End wall of a screw hopper, 400 yearly. A drum turns behind it and takes M3 screws through it. Datum: x from the middle, z from the base plate.

- Drum: axis z = 84, inner radius 58, rim 0.4 mm behind the wall. Three rollers on M4 screws carry it at (36, 146.2) and (±50.6, 33.4), with 1 kg of screws.
- Gearmotor on the front: 12 mm boss at (-86.5, 115.5); three M3 screws at 40, 160 and 280 degrees on a 31 mm circle about (-93, 117.9); body radius 18.5.
- Chute, 1 mm sheet, falling at 30 degrees toward the drum and ending at the back face: floor ±18 wide at z = 30, sides rising to (±55.8, 73.6).
- Bush, 11 mm, at (0, 162). Tie bars, M4, at (±74, 170).
- Feed rail, through the mouth into the drum: 7.3 mm wide about x = 0, z = 84 to 104. Its catch wings, 29 mm across and up to z = 114, pass the mouth at assembly.
- Base: 4 mm dowels at x = ±45, M4 screws from below at x = -85 and 60.
- Roof underside: z = 185.8; no 3 mm shank may pass.
- A power supply before it, x = -119 to -89, up to z = 82, vents rearward.

Rollers, motor and bush must keep their places to each other, so they share one plate. It is 8 mm aluminium, laser cut, with all seats drilled and reamed in one jig. Eight millimetres also leaves 2 mm of wall beside the M4 threads in its lower edge.

The mouth's upper half is a 57 mm radius, 1 mm inside the drum's wall, so the drum's rim overlaps the plate and the 0.4 mm gap is enough of a seal. The lower half follows the underside of the chute with 0.4 mm of play at the back face, so screws slide in over no step. It is cut square through the plate while the chute slopes, so the gap under the chute grows to 4.4 mm at the front face, where no screws lie.

The plate is 184 mm high and leaves 1.8 mm under the roof. It runs from x = -118, past the motor, to x = 84. Roller holes are 4.1 mm, close on their screws, since they place the drum. The motor's screws are countersunk on the drum side. A 26 x 66 mm window behind the power supply lets its warm air through.

The model, in FreeCAD:

```python
"""Mouth plate. y counts from under the machine's feet: the base plate's top, the brief's z = 0, lies at y = 58. The model's own z = 0 is the back face, toward the drum."""

import math
import FreeCAD as App
import Part
from FreeCAD import Vector

FOOT_H = 50
PLATE = 8
DECK = FOOT_H + PLATE
HIGH_TOP = 245
HOPPER_TOP, FRONT_HALF, MOUTH_LEFT = HIGH_TOP - 3, 84, -118  # the slit under the cover is narrower than a screw's shank
MOUTH_SCREWS_X = (-85, 60)
PLATE_PIN, PLATE_PIN_L, PLATE_PINS_X = 4, 16, (-45, 45)
DRUM_Z, MOUTH_R = 142, 57
TROUGH_T = 1
TROUGH_HALF = 68
TROUGH_FLOOR = 18
TROUGH_PLAY = 0.4
TROUGH_SLOPE, LIP_Z = 30, 88  # dry screws slide from 24 degrees; the floor ends over the drum's scoops
TIE = 10
TIE_Z = 228
TIE_X = TROUGH_HALF + TROUGH_T + TIE / 2
DRUM_MODULE = 1
DRUM_TEETH = 138
PINION_TEETH = 46
ROLLER_D = 19
TRACK_R = 62
ROLLER_ANGLES = (60, 225, 315)
ROLLER_R = TRACK_R + ROLLER_D / 2
ROLLER_LIFT = 0.3  # the top roller only keeps the drum in, and leaves the acetal room to grow when warm
MOTOR_ANGLE, MOTOR_OFFSET, MOTOR_RING, MOTOR_SCREW_ANGLES = 160, 7, 31, (60, 180, 300)
GEAR_CENTRES = DRUM_MODULE * (DRUM_TEETH + PINION_TEETH) / 2
BRUSH_Z = 220
BUSH_D = 11
LEAD_IN = 0.3
UP = Vector(0, 0, 1)
DOWN = Vector(0, 0, -1)
BACK = Vector(0, 1, 0)
PITCH = {2: 0.4, 2.5: 0.45, 3: 0.5, 4: 0.7, 5: 0.8, 6: 1, 12: 1.5}
TAP_DRILL = {2: 1.6, 2.5: 2.05, 3: 2.5, 4: 3.3, 5: 4.2, 6: 5, 12: 10.5}
CLEARANCE = {2: 2.2, 2.5: 2.9, 3: 3.4, 4: 4.5, 5: 5.5}
SINK_D = 8.7  # deep, so that the screws enter the gear motor by no more than 3


class Bore:
    """kind: drill, ream, tap, or sink (for a countersunk screw M3)"""

    def __init__(self, kind, d, at, along, depth, blind=False, lead=LEAD_IN):
        self.kind, self.d, self.at, self.along = kind, d, Vector(*at), along
        self.depth, self.blind, self.lead = depth, blind, lead


def cos(degrees):
    return math.cos(math.radians(degrees))


def sin(degrees):
    return math.sin(math.radians(degrees))


def polar(r, degrees, about=(0, 0)):
    return about[0] + r * cos(degrees), about[1] + r * sin(degrees)


def turned(profile, base, axis):
    """Cylinders and cones along the axis, from a profile of (radius, z)."""
    pieces = []
    for (r1, z1), (r2, z2) in zip(profile, profile[1:]):
        if z2 > z1:
            start = base + axis * z1
            if r1 == r2:
                pieces.append(Part.makeCylinder(r1, z2 - z1, start, axis))
            else:
                pieces.append(Part.makeCone(r1, r2, z2 - z1, start, axis))
    return pieces


def drilled_depth(hole):
    """A blind hole is drilled three pitches past its thread, or 1 past the reamer."""
    return hole.depth + hole.blind * {"tap": 3 * PITCH.get(hole.d, 1), "ream": 1}.get(hole.kind, 0)


def drill_size(hole):
    return TAP_DRILL[hole.d] if hole.kind == "tap" else round(hole.d - 0.2, 1) if hole.kind == "ream" else hole.d


def mouth_size(hole):
    return {"sink": SINK_D, "ream": hole.d + 2 * hole.lead}.get(hole.kind, hole.d)


def bore(shape, holes):
    """Cuts a table of holes; blind ones end in the drill's point."""
    tools = []
    for hole in holes:
        r, core, deep = hole.d / 2, drill_size(hole) / 2, drilled_depth(hole)
        wide = mouth_size(hole) / 2
        profile = [(wide, 0), (r, wide - r)] if wide > r else [(r, 0)]
        profile.append((r, hole.depth))
        if hole.blind:
            profile += [(core, hole.depth), (core, deep), (0, deep + core * 0.6)]
        tools += turned(profile, hole.at, hole.along)
    return shape.cut(tools)


def through(kind, d, places, thickness):
    return [Bore(kind, d, (x, y, thickness), DOWN, thickness) for x, y in places]


def rounded_plate(width, height, radius, centre):
    box = Part.makeBox(width, height, PLATE, Vector(centre[0] - width / 2, centre[1] - height / 2, 0))
    return box.makeFillet(radius, [e for e in box.Edges if e.BoundBox.ZLength > PLATE / 2])


DRUM_AT = (0, DRUM_Z)
PINION_AT = polar(GEAR_CENTRES, MOTOR_ANGLE, DRUM_AT)
MOTOR_AT = polar(MOTOR_OFFSET, MOTOR_ANGLE, PINION_AT)
MOTOR_HOLES = [polar(MOTOR_RING / 2, MOTOR_ANGLE + 180 + a, MOTOR_AT) for a in MOTOR_SCREW_ANGLES]
ROLLERS_AT = [polar(ROLLER_R + ROLLER_LIFT * (a < 180), a, DRUM_AT) for a in ROLLER_ANGLES]


def foot_holes(places):
    return [Bore("tap", 4, (x, DECK, PLATE / 2), BACK, 10, True) for x in places]


HOPPER_HOLES = [*through("drill", CLEARANCE[4], [(-TIE_X, TIE_Z), (TIE_X, TIE_Z)], PLATE), *[Bore("drill", PLATE_PIN + 0.1, (x, DECK, PLATE / 2), BACK, PLATE_PIN_L - PLATE + 1, True) for x in PLATE_PINS_X]]
MOUTH_HOLES = [*HOPPER_HOLES, Bore("ream", BUSH_D, (0, BRUSH_Z, 0), UP, PLATE), *foot_holes(MOUTH_SCREWS_X), *through("drill", 4.1, ROLLERS_AT, PLATE),
               *through("drill", 12.3, [PINION_AT], PLATE), *[Bore("sink", CLEARANCE[3], (x, y, 0), UP, PLATE) for x, y in MOTOR_HOLES]]
SILL_DROP = TROUGH_T + TROUGH_PLAY  # the mouth's lower half follows the underside of the trough's tongue
SILL_HALF, SILL_Z = TROUGH_FLOOR + SILL_DROP * math.tan(math.radians(22.5)), LIP_Z - SILL_DROP / cos(TROUGH_SLOPE)
SILL = [(SILL_HALF, SILL_Z), (MOUTH_R, SILL_Z + (MOUTH_R - SILL_HALF) / cos(TROUGH_SLOPE)), (MOUTH_R, DRUM_Z)]

plate = rounded_plate(FRONT_HALF - MOUTH_LEFT, HOPPER_TOP - DECK, 2, ((MOUTH_LEFT + FRONT_HALF) / 2, (DECK + HOPPER_TOP) / 2))

sill = Part.makePolygon([Vector(x, y, 0) for x, y in reversed(SILL)] + [Vector(-x, y, 0) for x, y in SILL])
arch = Part.Arc(Vector(-MOUTH_R, DRUM_Z, 0), Vector(0, DRUM_Z + MOUTH_R, 0), Vector(MOUTH_R, DRUM_Z, 0)).toShape()
mouth = Part.Face(Part.Wire(sill.Edges + [arch])).extrude(Vector(0, 0, PLATE))
plate = plate.cut(mouth)

vent = rounded_plate(26, 66, 6, (-97, 110))  # lets the supply's warm air through to the vents
plate = plate.cut(vent)

result = bore(plate, MOUTH_HOLES)
Part.show(result)
```
